Dust and splash must stay out of a robot joint (IP54) where a plastic cover meets a cast housing. The housing is a barrel along X, about 104 mm in radius with a 7 mm wall. It is cut off by a plane through X 2, Z −108 and X −108, Z 97, so the plane's normal leans 28° from the barrel's axis. The cover continues the barrel's outer skin with a wall of only 2.5 mm, and is held by hard stops 2.7 mm from that cut edge, give or take 0.5 mm. It is opened now and then for service. Yearly need: 500.

The gap can be anything from 2.2 to 3.2 mm, so the seal must be soft. I take closed-cell foam, 4 mm thick when free. It is squeezed by a third at 2.7 mm, and by 20 to 45% at the limits, so it neither leaks nor pushes the plastic cover out of shape.

The ring follows the wall: 0.3 mm inside the outer skin, so that it does not show, and flush with the inside. Because the cut is slanted, its sides have to lean with the barrel. A square-cut ring would be out by 4 × tan 28° = 2 mm at top and bottom, on a wall of 7. So it is pressed in a mould, which also gives the long edges their 0.5 mm radius.

That radius has to be small. The cover's 2.5 mm wall meets only the outer 2.2 mm of the foam, and the radius takes its share of this. With 0.5 mm, the full squeeze is left on 1.7 mm at the sides and on about 1.5 mm at top and bottom, where the slant makes one edge sharper. A radius of 1.5 mm would leave 0.7 mm at best, and hardly any at top and bottom.

The model, in FreeCAD:

```python
"""Shoulder cover gasket."""

import math
import FreeCAD as App
import Part
from FreeCAD import Vector


class Sizes:
    """A named set of sizes."""


SHOULDER = Sizes()
SHOULDER.d, SHOULDER.wall = 186, 7
SHOULDER.barrel = [(104, 93, 0), (0, 104.3, -3), (-116, 95, 0)]  # rows of x, radius, shift
SHOULDER.rim = [(2, -108), (-52, -3), (-108, 97)]  # the cover's seam as three x, z
COVER_GASKET = Sizes()
COVER_GASKET.free = 4  # closed-cell foam, squeezed by a third; 20 to 45% with the cover 0.5 off


def barrel_at(m, x):
    """Radius and shift of the barrel at x, on a parabola through its three rows."""
    weights = [math.prod((x - b[0]) / (a[0] - b[0]) for b in m.barrel if b is not a) for a in m.barrel]
    return [sum(w * row[k] for w, row in zip(weights, m.barrel)) for k in (1, 2)]


def barrel_body(m, inset=0.0, past=12):
    turn = App.Rotation(Vector(0, 0.6, -0.8), Vector(0, 0.8, 0.6), Vector(1, 0, 0), "ZXY")
    sections = []
    for x in (m.barrel[0][0] + past, 0, m.barrel[2][0] - past):
        radius, shift = barrel_at(m, x)
        circle = Part.makeCircle(radius - inset)
        circle.Placement = App.Placement(Vector(x, 0, shift), turn)
        sections.append(Part.Wire([circle]))
    return Part.makeLoft(sections, True, False)


def rim_normal(m):
    """Square to the seam's chord, toward the cover."""
    (x0, z0), _, (x1, z1) = m.rim
    return Vector(z0 - z1, 0, x1 - x0).normalize()


def cover_side(m, offset=0.0):
    """All that lies on the cover's side of the seam, from offset on."""
    out, (a, _, b) = rim_normal(m), [Vector(x, 0, z) for x, z in m.rim]
    chord = App.Placement((a + b) * 0.5, App.Rotation(Vector(0, 0, 1), out))
    size = 3 * m.d
    side = Part.makeBox(size, size, 2.5 * m.d, Vector(-size / 2, -size / 2, offset))
    return side.transformed(chord.toMatrix())


m = SHOULDER

gasket = barrel_body(m, 0.3).common(cover_side(m))
gasket = gasket.cut(cover_side(m, COVER_GASKET.free))
gasket = gasket.cut(barrel_body(m, m.wall, 14))
rims = [e for e in gasket.Edges if e.Length > m.d / 4]
gasket = gasket.makeFillet(0.5, rims)  # small, as the cover's wall meets only the outer 2.2 of the foam

result = gasket
Part.show(result)
```
